Two carbon blades have to be joined to the face of a drone's motor, free to swing on their bolts against light friction.

Measured in mm from the rotor's axis and the motor's face:

- Motor face: 32 across, with a centring boss 10 in diameter and 3 high, and four M4 threads on a 23 circle.
- Blades: each turns on an M6 bolt at 34, one on either side. The root is a round eye of radius 13.
- Each bolt tightens on a steel bush, 9.7 long and 6.1 in bore, that passes through blade and washers.
- A flat 3 mm plate closes the far side; the hub must hold it parallel.
- Each blade weighs 65 g, with its centre of mass about 180 out, and lifts up to 98 N at about 284. Peak speed is 4,500 rpm.
- It must run true. 300 a year.

At 4,500 rpm each blade pulls with 0.065 x 0.18 x 471² = 2.6 kN. I let two plates share it, with the bolt in double shear: this hub's 4 mm flange on the motor side and the 3 mm plate beyond the blades.

A 32 mm boss, 13.7 high over all, keeps the plate 9.7 from the flange, exactly the bushes' length. The boss leaves 5 mm to the blade roots, so they swing freely.

Blade lift adds a couple between flange and plate: 98 N x 250 mm over 13.2 mm is 1.9 kN, outward on the plate and inward on this flange. The flange therefore sees between 1.3 kN of pull and 0.6 kN of push. Beside a bolt hole it is 26 mm wide and has 80 mm², so the direct stress is about 16 MPa. That is low for 7075-T6, which I choose because the load changes with every turn.

Centring bore, boss, outline and all holes are milled in one set-up, so the blades sit evenly about the axis. The motor side is faced afterwards.

The model, in build123d:

```python
"""Prop hub. Lies on the bell at z = 0; its boss and the two bushes keep the hub plate at its distance."""

import math
from build123d import *

M4_CLEAR = 4.5
BLADE_BOLT = 34
ROOT_R = 13
ROOT_T = 8
HUB_T = 4
HUB_BOSS_D = 32
HUB_SCREW_CIRCLE = 23
PILOT_D = 10
WASHER_T = 0.5
BUSH_BORE = 6.1
WAVE_GAP = 0.7
BUSH_L = ROOT_T + 2 * WASHER_T + WAVE_GAP
HUB_H = HUB_T + BUSH_L
BASE = (Align.CENTER, Align.CENTER, Align.MIN)


def cos(degrees):
    return math.cos(math.radians(degrees))


def polar(radius, degrees):
    return radius * cos(degrees), radius * cos(degrees - 90)


HUB_SCREWS = [polar(HUB_SCREW_CIRCLE / 2, 45 + 90 * k) for k in range(4)]


def hub_outline():
    with BuildSketch() as outline:
        SlotCenterToCenter(2 * BLADE_BOLT, 2 * ROOT_R)
        Circle(HUB_BOSS_D / 2 + 2)
        fillet([v for v in outline.vertices() if abs(v.X) < HUB_BOSS_D / 2 + 2 and abs(v.Y) > 1], 12)
    return outline.sketch


def hub_holes():
    with BuildSketch() as holes:
        Circle(PILOT_D / 2)
        with Locations(*HUB_SCREWS):
            Circle(M4_CLEAR / 2)
        with GridLocations(2 * BLADE_BOLT, 0, 2, 1):
            Circle(BUSH_BORE / 2)
    return holes.sketch


with BuildPart() as hub:
    extrude(hub_outline(), amount=HUB_T)
    Cylinder(HUB_BOSS_D / 2, HUB_H, align=BASE)
    extrude(hub_holes(), amount=HUB_H, mode=Mode.SUBTRACT)

result = hub.part
```
